- Upright at each side of a salon chair's backrest frame. It passes the back's load to a steel bracket.
- Datum: bottom edge of the finished back, measured up along it.
- Plywood boards close the frame in front and behind, 30 mm apart, up to 293 mm.
- Two cross rails butt against the inner face, centred at 20 and 275 mm. Each has a pilot hole in its end for a 3.5 × 45 mm wood screw.
- The bracket is 3.4 mm thick and lies outside, over 1 mm of vinyl. Its M8 × 25 screws are at 52 and 120 mm. They enter T-nuts with a barrel 10 mm across and 15 mm long, and a 22 mm flange.
- The vinyl's side is flat only above 9 mm.
- Load: 280 N rearward per side, centred at 152 mm.
- 3,000 a year, two per chair.

Pine is enough. If half the push comes in at the upper rail, 155 mm above the upper bolt, the bending stress beside that 10 mm hole is only about 7 MPa.

The section is 30 × 22 mm. The 30 mm fills the space between the boards and leaves 4 mm on each side of the T-nut's flange. The 22 mm lets the M8 screw, which enters by 20.6 mm, stop inside the wood while gripping most of the nut.

The T-nuts go in from the inner face, so the screws pull them tighter into the wood. At the rails, 3.8 mm holes are countersunk from outside. The screw heads then lie flush under the vinyl.

The stile runs from 9 to 293 mm. Its lower end thus stays clear of the cover's rounded bottom edge. It is sawn to length and drilled, with no shaping.

CAD program (CadQuery, mm):

```python
"""Back stile, lying down: x runs up the back from its bottom edge, and the outer face is on z = 0."""

import cadquery as cq

VINYL = 1
ROLL = 9
INSET = 2 * VINYL
TIMBER = 22
NUT_HOLE_D = 10
SCREW_HOLE_D, SCREW_HEAD_D = 3.8, 7.2
BACK_FRAME_T = 30
BACK_RAIL_H = 36
BACK_CORE_TOP = 293
BACK_RAIL_Z = (INSET + BACK_RAIL_H / 2, BACK_CORE_TOP - BACK_RAIL_H / 2)
SIDE_BOLT_Z = (52, 120)

result = (
    cq.Workplane("XY")
    .box(BACK_CORE_TOP - ROLL, BACK_FRAME_T, TIMBER, centered=(False, True, False))
    .translate((ROLL, 0, -TIMBER))
    .pushPoints([(x, 0) for x in SIDE_BOLT_Z])
    .hole(NUT_HOLE_D)
    .pushPoints([(x, 0) for x in BACK_RAIL_Z])
    .cskHole(SCREW_HOLE_D, SCREW_HEAD_D, 90)
)
```
